Under each end of a 45 kg robot runs a pair of omni wheels, one on either side of a tongue of the base plate. This part carries both wheels.

Requirements, from the point on the tongue's top face midway between the wheels:
- Tongue: steel, 6 thick, 66 wide, reaching 50 outward and 55 inward from the wheels' axis. It is open from below.
- Wheel axis: crosswise, 12 above the tongue.
- Wheels: 100 across and 38 wide, each on a sleeve 41 long with an 8 mm bore. Only the sleeve may be clamped.
- The wheels must clear the tongue's edges by 2 or more.
- Load: 251 N on the pair; one wheel may take all of it for a moment.
- Make 60 a year.

Each wheel hangs on an M8 bolt, so what I need is a solid bar with a thread in each end. It is sawn from 25 mm square aluminium bar, which puts the axis, 12 up, almost in the middle of the section.

At 66 long it is as wide as the tongue. With a 1.6 mm washer and the sleeve's 1.5 mm overhang, the wheels run 3.1 clear of the tongue's edges. The wheel's middle is then 22 mm from the bar's end. All 251 N on one wheel make 5.5 N m, or about 210 MPa in the bolt's core even if the clamped sleeve gave no help; a good steel bolt takes that.

The end holes are 19 deep, and an M8 × 55 bolt uses about 12 of that. Two M6 screws come up through the tongue, only 16 apart. That keeps their holes 3 mm clear of the ends of the M8 holes.

The part in FreeCAD (millimetres):

```python
"""Castor bar."""

import FreeCAD as App
import Part
from FreeCAD import Vector

BASE_Z, BASE_T = 32, 6
BASE_TOP = BASE_Z + BASE_T
CASTOR_D = 100
CASTOR_BAR = 25
CASTOR_BAR_L = 66
CASTOR_BAR_SCREWS = 16
CASTOR_THREAD = 19
X = Vector(1, 0, 0)
Z = Vector(0, 0, 1)

bar = Part.makeBox(CASTOR_BAR_L, CASTOR_BAR, CASTOR_BAR,
                   Vector(-CASTOR_BAR_L / 2, -CASTOR_BAR / 2, 0))

holes = []
for side in (1, -1):
    end = Vector(side * CASTOR_BAR_L / 2, 0, CASTOR_D / 2 - BASE_TOP)
    holes.append(Part.makeCylinder(8 / 2, CASTOR_THREAD, end, X * -side))
    foot = Vector(side * CASTOR_BAR_SCREWS / 2, 0, 0)
    holes.append(Part.makeCylinder(6 / 2, 16, foot, Z))

result = bar.cut(holes)
Part.show(result)
```
